At the tail of a zither's sound box, this block anchors 23 strings by pins in its end face. Origin: bass corner of the tail edge, on the soundboard's top. The edge runs 230 mm to the treble, 4° out of square.
- Space: 4 to 29 mm below the origin, between two glued panels.
- Pins: 2.5 mm steel, 22 mm into the wood, square to the end face; the first 26.7 mm along the edge, then every 8.1 mm; alternately 16.5 and 22.5 mm down.
- Load: 178 N upward on each, 4.1 kN in all. A bridge on the soundboard presses down equally, above the outer 17.5 mm of the block, and pushes as hard toward the head.
- Two rails end 28 mm short of the tail edge: 20 mm wide at the bass, about 30 mm at the treble, inner corners 6 mm radius. They push with about 1 and 1.5 kN.
- The box's treble side swells outward from the tail corner on a 218 mm radius, to a crest 18 mm further out and 87 mm toward the head. The treble rail's inner face lies 20 mm inside that corner.
- A cover is held by two 3 mm wood screws, 12 mm from each end, 21 mm down, 14 mm deep.
- Two 6 mm dowels pass through, 31 mm in from the edge, 42 and 193 mm along it.
- 3,000 a year.

Maple, with the grain along the tail edge, so that the hitch pins enter side grain.

The pins pull upward, so what counts is the wood above them. The upper row is centred 12.5 mm below the block's top, five pin diameters. Staggering the rows by 6 mm puts neighbouring pins 10 mm apart instead of 8.1. Holes of 2.3 mm hold the 2.5 mm shanks by interference.

The block is 40 mm wide, which leaves about 17 mm of wood behind the holes. The upward pull and the bridge's pressure squeeze block and soundboard together, so the glue there isn't peeled.

Each rail end sits about 12 mm deep in a rebate and bears on its shoulder. The rebates' 6 mm inside corners suit a router cutter.

The block is routed from planed board, with its 6.1 mm dowel holes in the same set-up. The pin holes and the 2.1 mm cover pilots are drilled into the end face. The outside is trimmed flush after gluing and lacquered.

The part in CadQuery (millimetres):

```python
"""Tail block.

The origin is on the soundboard's top at the head end of the bass edge, 448 mm
from the brief's; x runs to the tail, y to the treble, z up.
"""

import math
import cadquery as cq

LENGTH, WIDTH = 448, 248
TAIL_W = 230
TAIL_SLANT = 4
BULGE_X = 345
WAIST = (280, 238)  # where the treble edge turns hollow
FRAME_T = 25
BOARD_T = 4
PIN_BLOCK_W, TAIL_BLOCK_W, RAIL_W = 40, 40, 20
REBATE, REBATE_R, TREBLE_RAIL_X = 12, 6, 232  # the rails bear on rebates in the blocks
DOWEL_HOLE = 6.1
DOWELS = {"Pin block": [(14, 12), (220, 224)], "Tail block": [(414, 40), (404, 190)],
          "Bass rail": [(75, 10), (375, 10)], "Treble rail": [(290, 224), (370, 224)]}
NOTES = "G C F G A B C D E F G A Bb B C D E F G A Bb B C".split()
STRING_PITCH = 8.1
TAIL_ROD_BACK = 11
HITCH_D = 2.5
HITCH_SUNK = 22
HITCH_ROWS = (-16.5, -22.5)  # staggered, with 5 diameters of the block or more above them
DRIVE_FIT = 0.2
COVER_T = 16
COVER_SCREW_IN, COVER_SCREW_Z = 12, -21
SCREW_PILOT = 2.1
COVER_SCREW_L = 30
MID = TAIL_W / 2
SLANT = math.radians(TAIL_SLANT)
TAIL_X = LENGTH - TAIL_W * math.tan(SLANT)
STRING_YS = [MID + (i - (len(NOTES) - 1) / 2) * STRING_PITCH for i in range(len(NOTES))]
HITCH_ZS = [HITCH_ROWS[i % 2] for i in range(len(NOTES))]
BASS_RAIL = (PIN_BLOCK_W - REBATE, LENGTH - TAIL_BLOCK_W + REBATE, RAIL_W, -1)
TREBLE_RAIL = (TREBLE_RAIL_X, TAIL_X - TAIL_BLOCK_W + REBATE, TAIL_W - RAIL_W, WIDTH + 1)
COVER_PILOT_L = COVER_SCREW_L - COVER_T + 1


def along_tail(y, back):
    """Distance along the tail edge at which the string at y lies back from that edge."""
    return (y + back * math.sin(SLANT)) / math.cos(SLANT)


# The tail face: x along the edge, y up, normal outwards
TAIL = cq.Plane(
    origin=(LENGTH, 0, 0),
    xDir=(-math.sin(SLANT), math.cos(SLANT), 0),
    normal=(math.cos(SLANT), math.sin(SLANT), 0),
)
HITCHES = [(along_tail(y, TAIL_ROD_BACK), z) for y, z in zip(STRING_YS, HITCH_ZS)]
COVER_SCREWS = [(y, COVER_SCREW_Z) for y in (COVER_SCREW_IN, TAIL_W - COVER_SCREW_IN)]


def drill(d, depth, places):
    """Drilled holes in the tail face with their 118 degree points, from 2 above the face."""
    tip = -depth - d / 2 / math.tan(math.radians(59))
    hole = (
        cq.Workplane("XZ")
        .polyline([(0, 2), (0, tip), (d / 2, -depth), (d / 2, 2)])
        .close()
        .revolve(360, (0, 0, 0), (0, 1, 0))
        .val()
    )
    return cq.Workplane(TAIL).pushPoints(places).eachpoint(lambda loc: hole.moved(loc), True)


def rail(x0, x1, y0, y1):
    """A rail's room in the frame; its corners at y0 are rounded to sit in the rebates."""
    return (
        cq.Workplane("XY", origin=(0, 0, -BOARD_T))
        .center((x0 + x1) / 2, (y0 + y1) / 2)
        .rect(x1 - x0, abs(y1 - y0))
        .extrude(-FRAME_T)
        .edges("|Z")
        .edges("<Y" if y0 < y1 else ">Y")
        .fillet(REBATE_R)
    )


# The strip of the sound box along the tail edge
strip = (
    cq.Workplane("XY", origin=(LENGTH, 0, -BOARD_T))
    .transformed(rotate=(0, 0, TAIL_SLANT))
    .rect(2 * TAIL_BLOCK_W, 2 * WIDTH)
    .extrude(-FRAME_T)
)

block = (
    cq.Workplane("XY", origin=(0, 0, -BOARD_T))
    .moveTo(WAIST[0], 0)
    .lineTo(LENGTH, 0)
    .lineTo(TAIL_X, TAIL_W)
    .threePointArc((BULGE_X, WIDTH), WAIST)
    .close()
    .extrude(-FRAME_T)
    .intersect(strip)
    .cut(rail(*BASS_RAIL))
    .cut(rail(*TREBLE_RAIL))
    .pushPoints(DOWELS["Tail block"])
    .hole(DOWEL_HOLE)
    .cut(drill(HITCH_D - DRIVE_FIT, HITCH_SUNK, HITCHES))
    .cut(drill(SCREW_PILOT, COVER_PILOT_L, COVER_SCREWS))
)

result = block
```
